Two of these stand face to face and pinch the 0.5 mm steel blade of a toy's knife switch, which a child opens and shuts by hand; with 50,000 toys a year, that makes 100,000 pieces. From the centre of the 2.5 mm eyelet that clamps both under a 4 mm flange, the tray's floor is 7.15 mm below, the wall's top edge 5.65 mm above, and the shut blade lies from 5.65 to 10.25 mm above, coming in from the top. The contact carries up to 1 A indoors, must hold the blade without a catch, and neither jaw may turn on the eyelet.

The jaw is contact and spring in one, so it is phosphor bronze strip, 0.3 mm thick, cut and bent in a progressive die.

Its foot is flat and 6.4 mm wide, with a straight edge on the tray's floor that keeps it from turning. Above, a leaf 4 mm wide bows out by 10° and comes back at 5°. The two jaws meet about 8 mm above the eyelet, within the blade's width and clear of the wall. From there a lip flares out at 35° and guides the blade in.

The blade pushes each jaw back by 0.25 mm. Over about 6 mm from the clamp, 3 × 110,000 × 0.009 × 0.25 / 6³ gives about 3.4 N, at 3.4 × 6 / 0.06 = 340 MPa. That asks for hard-rolled strip. The inside bend radius is 0.6 mm, twice the thickness, so that such strip doesn't crack.

The model, in build123d:

```python
"""Switch jaw. A bowed leaf with a flared lip. Two stand face to face, and the blade parts them by its own thickness."""

from math import cos, radians, sin
from build123d import *

CELL_D = 14.3
TRAY_FLOOR = 1.2
CELL_Z = TRAY_FLOOR + CELL_D / 2
EYELET_HOLE = 2.6
STRIP_W = 6.4
JAW_T, JAW_W, JAW_R = 0.3, 4, 0.6
JAW_RUNS = [(10, 10, JAW_R), (1.6, -15, JAW_R), (3.3, 40, JAW_R), (1.5, 0, 0)]  # foot, bow, pinch and lip


def polar(radius, angle):
    return radius * cos(angle), radius * sin(angle)


def rounded_polygon(corners):
    """A face through corners (x, y, radius)."""
    with BuildSketch(mode=Mode.PRIVATE) as outline:
        Polygon(*[(x, y) for x, y, _ in corners], align=None)
        for x, y, radius in corners:
            if radius:
                fillet(outline.vertices().sort_by_distance((x, y))[0], radius)
    return outline.sketch


def strip_foot():
    """Lower corners of the jaw. This edge stands on the tray's floor, so the jaw can't turn on the eyelet."""
    return [(x, TRAY_FLOOR - CELL_Z, 0.5) for x in (-STRIP_W / 2, STRIP_W / 2)]


def bent_strip(start, thickness, runs):
    """Section of a strip that starts along +X with its underside on the X axis.
    runs: (straight, angle, inside radius) in turn; a positive angle bends up."""
    with BuildSketch(mode=Mode.PRIVATE) as section:
        with BuildLine():
            here, heading = Vector(start, 0), 0
            Line(here, here + Vector(0, thickness))
            for straight, angle, radius in runs:
                ahead, up = Vector(*polar(1, radians(heading))), Vector(*polar(thickness, radians(heading + 90)))
                Line(here + up, here + up + ahead * straight)
                here = Line(here, here + ahead * straight) @ 1
                if angle:
                    lower, upper = (radius + thickness, radius) if angle > 0 else (radius, radius + thickness)
                    JernArc(here + up, ahead, upper, angle)
                    here, heading = JernArc(here, ahead, lower, angle) @ 1, heading + angle
            Line(here, here + Vector(*polar(thickness, radians(heading + 90))))
        make_face()
    return section.sketch


def jaw_outline(tip):
    side = [(STRIP_W / 2, STRIP_W / 2 - 1, 0.5), (JAW_W / 2, STRIP_W / 2 - 1, 0.5), (JAW_W / 2, tip, 0.5)]
    return [*strip_foot(), *side, *[(-x, y, radius) for x, y, radius in reversed(side)]]


with BuildPart() as jaw:
    with BuildSketch(Plane.YZ):
        add(bent_strip(TRAY_FLOOR - CELL_Z, JAW_T, JAW_RUNS))
    extrude(amount=STRIP_W, both=True)
    with BuildSketch():
        add(rounded_polygon(jaw_outline(jaw.part.bounding_box().max.Y)))
        Circle(EYELET_HOLE / 2, mode=Mode.SUBTRACT)
    extrude(amount=JAW_W, both=True, mode=Mode.INTERSECT)

result = jaw.part
```
